An underwater vehicle has plastic end plates that carry its thrusters. One of these members on each side ties them to the saddles that hold the heavy pressure housing.

- All fixings are M5, of stainless steel, in one straight row. From the front end they lie at 11, 35, 465 and 507 mm (end plates, through a plastic rail on top) and at 98.5, 337.5 and 438 mm (saddles and an arch).
- The rail lies flat on top. The saddle ears press from below and reach 9.5 mm outboard of the row.
- Available length: 530 mm.
- Worst load: a hand lifts with 200 N at 598 mm from the front end, while the saddles hold at 98.5 and 337.5 mm.
- Permanently wet, in fresh or sea water.
- 60 a year, for left and right sides.

The lift acts 260 mm behind the rear saddle, so the member must take 52 N m there. A flat strip under the rail would bend easily; an angle puts a leg on edge and still gives a flat seat.

I use 25 x 25 x 3 mm 6061-T6 angle, sawn to 518 mm. With the bolt hole taken out, the section modulus is about 447 mm³ and the stress 116 MPa, against a yield of 276 MPa.

The holes are 5.5 mm and lie 13 mm from the heel. That puts the inside of the upright leg 10 mm from the row, 0.5 mm clear of the saddle ears. This needs angle with a square inside corner, as drawn, of 0.5 mm radius at most: the 3 mm root radius common on 6061 angle would hold the ears off their seat. If only that is to be had, the ears' top outer edges must first be chamfered by 3 mm.

The hole pattern is not symmetrical, so I drill it from both ends. This makes twelve holes, of which each side uses seven, and one part then fits left and right. Anodising protects it in the water, except where nuts and washers scratch it. There the stainless steel would make the aluminium corrode, so the fixings go in with barrier paste.

The part in build123d (millimetres):

```python
"""Stringer. Drilled from both ends, so that it fits either side.

Drawn upside down: the face at z = 0 lies against the rail. x runs from mid-length, 259 from the front end, and y from the heel.
"""

from build123d import *

SIDES = (-1, 1)  # port, starboard
CLEAR = {2.5: 2.9, 3: 3.4, 4: 4.5, 5: 5.5, 6: 6.6}  # clearance holes, ISO 273
BOLT_Y = 97
STRINGER_X, STRINGER_Y, STRINGER_LEG, STRINGER_T = (-243, 275), 110, 25, 3  # an angle under each rail carries bow and stern
FIN_BOLTS_X = ((-232, -208), (222, 264))
SADDLE_X = (-144.5, 94.5)
ARCH_X = (*SADDLE_X, 195)
UP = (Align.CENTER, Align.CENTER, Align.MIN)
CENTRE = [(0, 0)]


def boss(d, low, high, spots=CENTRE, mode=Mode.ADD):
    with Locations(*[(x, y, low) for x, y in spots]):
        Cylinder(d / 2, high - low, align=UP, mode=mode)


def hole(d, low, high, spots=CENTRE):
    boss(d, low, high, spots, Mode.SUBTRACT)


def block(xs, ys, zs, mode=Mode.ADD):
    with Locations((sum(xs) / 2, sum(ys) / 2, sum(zs) / 2)):
        Box(abs(xs[1] - xs[0]), abs(ys[1] - ys[0]), abs(zs[1] - zs[0]), mode=mode)


def across(width, middle=0):
    return middle - width / 2, middle + width / 2


RAIL_HOLES = [(x, BOLT_Y) for x in (*FIN_BOLTS_X[0], *FIN_BOLTS_X[1])]
STUD_HOLES = [(x, BOLT_Y) for x in ARCH_X]
STRINGER_L, STRINGER_MIDDLE = STRINGER_X[1] - STRINGER_X[0], sum(STRINGER_X) / 2
STRINGER_HOLES = sorted({(s * (x - STRINGER_MIDDLE), STRINGER_Y - y) for x, y in RAIL_HOLES + STUD_HOLES for s in SIDES})

with BuildPart() as stringer:
    block(across(STRINGER_L), (0, STRINGER_LEG), (0, STRINGER_T))
    block(across(STRINGER_L), (0, STRINGER_T), (0, STRINGER_LEG))
    hole(CLEAR[5], 0, STRINGER_T, STRINGER_HOLES)

result = stringer.part
```
